At the inner end of each aileron on our drone, the wing's rear part stops at a flat plywood rib and leaves an open notch. I need a filler for the lower half of that notch, to keep the underside and trailing edge continuous. One shape should serve both wings: 48 a year.

Measure from the rib's outer face, the wing's underside and the rear face of the spar ahead. The notch runs 270 mm aft from that spar to the trailing edge. The aileron's end is 75 mm out from the rib and swings 20° up and down, so it must never be touched. Keep below 73 mm in height, which is where the trailing edge ends.

It carries air pressure only, and it can be fixed to the rib alone. It lives outdoors.

With only air pressure to carry, this is a light box: 269.9 × 70 × 72 mm in sintered PA12 with 1.5 mm walls. Solid, it would weigh over 1.3 kg at the rear of the wing. Hollow, it is about a tenth of that.

It ends 2.9 mm short of the aileron. The aileron turns about an axis parallel to the span, so its end stays in one plane and that gap holds through the whole swing.

The end toward the rib has a large opening, 248 × 48 mm, which lets the powder out. An 11 mm rim remains all round it as the bonding face, and the rib closes the box. The four edges along the span are rounded to 1.46 mm, like a folded skin.

A 4 mm hole through the middle of the underside vents and drains the closed box. Without it, each 1000 m of climb would leave about 11 kPa more inside than out, which would bow the 1.5 mm end wall about 1 mm toward the aileron, and any water that seeps in would stay.

The box is symmetrical front to rear, so the same piece turned round fits the other wing, with the hole still underneath.

CAD program (build123d, mm):

```python
"""Groove floor. Fills the lower half of the wing beside the aileron's inner end.

Drawn about the middle of the box: x runs fore and aft, y up, z along the span, away from the rib.
"""

import math
from dataclasses import dataclass
from build123d import *

SKIN = 0.46
FOIL = 0.3
THIN = 0.61
PLY, TAIL_PLY = 4, 3
GAP = 0.1  # bond line
EDGE = 1 + SKIN  # outside radius of a skin's folds
DRAIN = 4  # also lets the air out in a climb
SPAN = 4960
CHORD = 675
WING_T = 143
WING_NOSE = [(0, 0), (30, WING_T, 75), (290, WING_T, 1500)]
WING_FIXED = [(405, 0), *WING_NOSE, (405, 129.6)]  # ahead of the aileron
TIP = SPAN / 2
NOTCH_X, AILERON_X = 1640, 1715


@dataclass(frozen=True)
class Surface:
    """A control surface. Its section is measured from the hinge line."""

    fixed: tuple  # the section ahead of it
    hinge: tuple  # the hinge line in that section
    nose: float
    keel: float  # where the flat side meets the nose
    back: tuple  # from the top of the groove's rear wall round to the foot of the trailing edge
    length: float
    lead: float  # from each end to its outer hinge
    throw: float
    skin: float = FOIL  # of the section ahead of it, like the next two
    web: float = SKIN
    ply: float = TAIL_PLY


AILERON = Surface(tuple(WING_FIXED), (442.5, 35), 35, -35, ((32.5, 86.4), (147.5, 73, 300), (232.5, 38), (232.5, -35)), TIP - AILERON_X, 70, 20, SKIN, THIN, PLY)
CUT = Mode.SUBTRACT


def outline(corners):
    """The face inside corners (x, y) or (x, y, radius)."""
    points, turns = [Vector(*c[:2]) for c in corners], []
    for k, (corner, p) in enumerate(zip(corners, points)):
        a, b = (points[k - 1] - p).normalized(), (points[(k + 1) % len(points)] - p).normalized()
        half, radius = math.radians(a.get_angle(b)) / 2, corner[2] if len(corner) > 2 else 0
        reach = radius / math.tan(half)
        turns.append([p + a * reach, p + (a + b).normalized() * (radius / math.sin(half) - radius), p + b * reach] if radius else [p])
    edges = []
    for turn, following in zip(turns, turns[1:] + turns[:1]):
        if len(turn) == 3:
            edges.append(Edge.make_three_point_arc(*turn))
        if (turn[-1] - following[0]).length > 1e-6:
            edges.append(Edge.make_line(turn[-1], following[0]))
    return Face(Wire(edges))


def window(x0, x1, y0, y1, radius=0):
    return outline([(x0, y0, radius), (x0, y1, radius), (x1, y1, radius), (x1, y0, radius)])


def slab(face, z0, z1, plane=Plane.XY, mode=Mode.ADD):
    extrude(plane.offset(min(z0, z1)) * face, amount=abs(z1 - z0), dir=plane.z_dir, mode=mode)


def centred(size, radius=0, at=(0, 0)):
    return window(at[0] - size[0] / 2, at[0] + size[0] / 2, at[1] - size[1] / 2, at[1] + size[1] / 2, radius)


size = (CHORD - WING_FIXED[0][0] - GAP, 2 * AILERON.nose, AILERON_X - NOTCH_X - 3)
with BuildPart() as floor:
    Box(*size)
    fillet(floor.edges().filter_by(Axis.Z), EDGE)
    Box(*(v - 3 for v in size), mode=CUT)
    slab(centred([v - 22 for v in size[:2]], 12), -size[2], 0, mode=CUT)
    with Locations((0, -size[1] / 2, 0)):  # through the underside only
        Cylinder(DRAIN / 2, size[1], rotation=(90, 0, 0), mode=CUT)

result = floor.part
```
